This is a planer's front sole. It rides on uncut timber and rises 2 mm to set the cut. At zero cut, x runs back from the tool's front, y from the middle (belt side negative), z up from the sole.

- An upright 18 mm stem at x 105.5, y 0 carries it. The stem's foot is at z 9, tapped M8, and is tightened from below.
- A fixed sleeve round the stem ends at z 24 and must stop the rise.
- A spring, 27 mm inside and 33 outside, stands round the stem at z 9 with up to 153 N.
- An 8 x 24 mm upright pin at x 50, y 0 reaches z 26 and runs in a fixed slot.
- Sponge packing lies at z 9, from x 18 to 166.
- A frame wall starts at x 157.5, y -78.
- Blades sweep a 28 mm radius about x 213, z 28, 170 mm wide, and throw chips forward that must go up.

Timber pushes up with 190 N. We need 12,000 a year.

The sole must be flat and the stem square to it. I die cast the shoe in aluminium A380, face the sole first, and bore the stem's seat with the shoe lying on that face.

The plate is 4.5 mm thick, with ribs up to z 9 that carry spring and packing. The stem stands in an 18 mm socket with 3.5 mm of wall at the top. The socket ends at z 22, so it meets the sleeve after exactly 2 mm. A countersunk hole below takes an M8 screw, its head sunk 0.5 mm into the sole.

The pin is pressed into a 14 mm boss. On the belt side the shoe steps in to y -77, which leaves 1 mm to the frame wall.

The rear lip ends at x 195 and is cut back above 1.5 mm. Even at full rise the edges pass it by 2.4 mm. Behind the packing a curved ramp, 20 mm high, turns the chips upward.

The part in CadQuery (millimetres):

```python
"""Front shoe."""

import math
import cadquery as cq

SIDE = cq.Location(cq.Plane.named("XZ"))
STOCK = 0.5
SOLE = 85
SOLE_T = 4.5
SHOE_TOP = 9
LUG_X = 137
PILLAR_X = 157.5
CHAMBER_X = 166
FRONT_LIP = 195
STEM_X = 105.5
STEM_D = 18
SOCKET_TOP = 22
SLEEVE_D = 25
FOOT_HOLE = 9
FOOT_SINK = 17.9
SINK_DEPTH = 0.5
PIN_GRIP = 0.03  # reamed so much under an ISO 2338 m6 pin
GUIDE_X = 50
GUIDE_D = 8
SHOE = [(6, SOLE, 5), (-1.5, 0, 800), (6, -SOLE, 5), (PILLAR_X - 1, -SOLE, 1), (PILLAR_X - 1, -77, 1), (FRONT_LIP, -77, 0), (FRONT_LIP, SOLE, 0)]
PACKING_HALF = [(21, -69, 5), (LUG_X, -72.5, 2), (LUG_X, -84.5, 1), (PILLAR_X - 1.5, -84.5, 1), (PILLAR_X - 1.5, -76, 1), (CHAMBER_X, -76, 1)]
PACKING = [(15.5, 0, 650), *PACKING_HALF, *((x, -y, r) for x, y, r in PACKING_HALF[::-1])]


def tan(degrees):
    return math.tan(math.radians(degrees))


def box(x0, x1, y0, y1, r=0):
    return [(x0, y0, r), (x1, y0, r), (x1, y1, r), (x0, y1, r)]


def moved(corners, inset):
    """Each corner as (point, way in, way out, radius) once the sides are moved in by inset: one number, or one a side."""
    points = [cq.Vector(x, y, 0) for x, y, _ in corners]
    ways = [(b - a).normalized() for a, b in zip(points, points[1:] + points[:1])]
    insets = inset if isinstance(inset, list) else [inset] * len(corners)
    for k, (_, _, r) in enumerate(corners):
        a, b, before, after = ways[k - 1], ways[k], insets[k - 1], insets[k]
        turn = a.cross(b).z
        yield points[k] + (b * before - a * after) * (1 / turn), a, b, r and max(r - math.copysign(1, turn) * (before + after) / 2, 0.4 * r)


def outline(corners, inset=0, z=0):
    turns = []
    for p, a, b, r in moved(corners, inset):
        t = r * math.tan(a.getAngle(b) / 2)
        turns.append((p - a * t, a, p + b * t, r))
    edges = []
    for (start, way, end, r), following in zip(turns, turns[1:] + turns[:1]):
        if r:
            edges.append(cq.Edge.makeTangentArc(start, way, end))
        edges.append(cq.Edge.makeLine(end, following[0]))
    return cq.Wire.assembleEdges(edges).moved(cq.Location(cq.Vector(0, 0, z)))


def lofted(corners, *levels):
    """A solid through the outline at each level (z, inset)."""
    return cq.Solid.makeLoft([outline(corners, inset, z) for z, inset in levels], True)


def block(corners, z0, z1, draft=1.5, inset=0):
    """The outline at z0, narrowing toward z1."""
    return lofted(corners, (z0, inset), (z1, inset + abs(z1 - z0) * tan(draft)))


def across(corners, y0, y1):
    """A side outline, run straight from y0 to y1."""
    return cq.Solid.extrudeLinear(outline(corners, 0, -y0).moved(SIDE), [], cq.Vector(0, y1 - y0, 0))


def peg(at, d, z0, z1, draft=1.5):
    """A round boss or hole, d across at z0, narrowing toward z1."""
    base, way, h = cq.Vector(*at, z0), cq.Vector(0, 0, z1 - z0), abs(z1 - z0)
    if draft:
        return cq.Solid.makeCone(d / 2, d / 2 - h * tan(draft), h, base, way)
    return cq.Solid.makeCylinder(d / 2, h, base, way)


def rib(a, b, t, tip, root, draft=1):
    """A rib from a to b, t thick at the height of its tip."""
    dx, dy = b[0] - a[0], b[1] - a[1]
    place = cq.Location(cq.Vector(*a, 0), cq.Vector(0, 0, 1), math.degrees(math.atan2(dy, dx)))
    return block(box(0, math.hypot(dx, dy), -t / 2, t / 2), tip, root, -draft).moved(place)


def shoe_outside():
    shoe = (
        cq.Workplane(obj=lofted(SHOE, (-STOCK, 0), (SOLE_T, 0.2)))
        .union(lofted([*SHOE[:3], (LUG_X + 4, -SOLE, 0), (LUG_X + 4, SOLE, 0)], (SOLE_T, 0.2), (SOLE_T + 2.5, [14, 14, 13, 0.3, 13])))
        .union(block(PACKING, SHOE_TOP, 2, -1.5))
        .cut(block(PACKING, SHOE_TOP, SOLE_T, 3, 3.5))
    )
    # ribs, on which the spring stands, the stem's socket and the guide pin's boss
    ribs = [rib((20, y), (CHAMBER_X - 1, y), 2.2, SHOE_TOP, 2, 2) for y in (-36, 0, 36)]
    ribs += [rib((x, -68), (x, 68), 2.2, SHOE_TOP, 2, 2) for x in (GUIDE_X, STEM_X)]
    ribs += [
        rib((-20, 0), (20, 0), 2.2, SHOE_TOP, 2, 2).moved(cq.Location(cq.Vector(STEM_X, 0, 0), cq.Vector(0, 0, 1), a))
        for a in (45, 135)
    ]
    bosses = [peg((STEM_X, 0), SLEEVE_D, SOCKET_TOP + STOCK, 2, -1.5), peg((GUIDE_X, 0), 14, 15, 2, -1.5)]
    shoe = shoe.union(cq.Workplane("XY").newObject(ribs + bosses))
    # ramp that turns the chips upward
    ramp = cq.Workplane(
        obj=across([(178.5, 2, 0), (189, 2, 0), (182.5, 10, 8), (181.5, 20, 1), (179, 20, 1)], -80, 90)
    ).intersect(block(SHOE, 2, 25, 1.5, 0.5))
    return (
        shoe.union(ramp)
        .cut(across([(FRONT_LIP, 1.5, 0), (FRONT_LIP + 1, 1.5, 0), (FRONT_LIP + 1, 6, 0), (FRONT_LIP - 7, 6, 0)], -90, 90))
        .cut(peg((STEM_X, 0), STEM_D - 0.8, SOCKET_TOP + STOCK, SHOE_TOP + STOCK, 2.5))
        .cut(peg((STEM_X, 0), FOOT_HOLE - 0.6, SHOE_TOP + STOCK, -STOCK, 2))
        .cut(peg((GUIDE_X, 0), GUIDE_D - 1, 15, -STOCK))
    )


def shoe_casting():  # the countersink is cored
    return shoe_outside().cut(peg((STEM_X, 0), FOOT_SINK + 1, -STOCK, 6, 45))


result = (
    shoe_casting()
    .intersect(cq.Workplane("XY").box(500, 500, SOCKET_TOP, centered=(True, True, False)))
    .cut(peg((STEM_X, 0), STEM_D, SHOE_TOP, SOCKET_TOP, 0))
    .cut(peg((STEM_X, 0), FOOT_HOLE, 0, SHOE_TOP, 0))
    .cut(peg((STEM_X, 0), FOOT_SINK + 2 * SINK_DEPTH, 0, 6, 45))
    .cut(peg((GUIDE_X, 0), GUIDE_D - PIN_GRIP, 0, 15, 0))
)
```
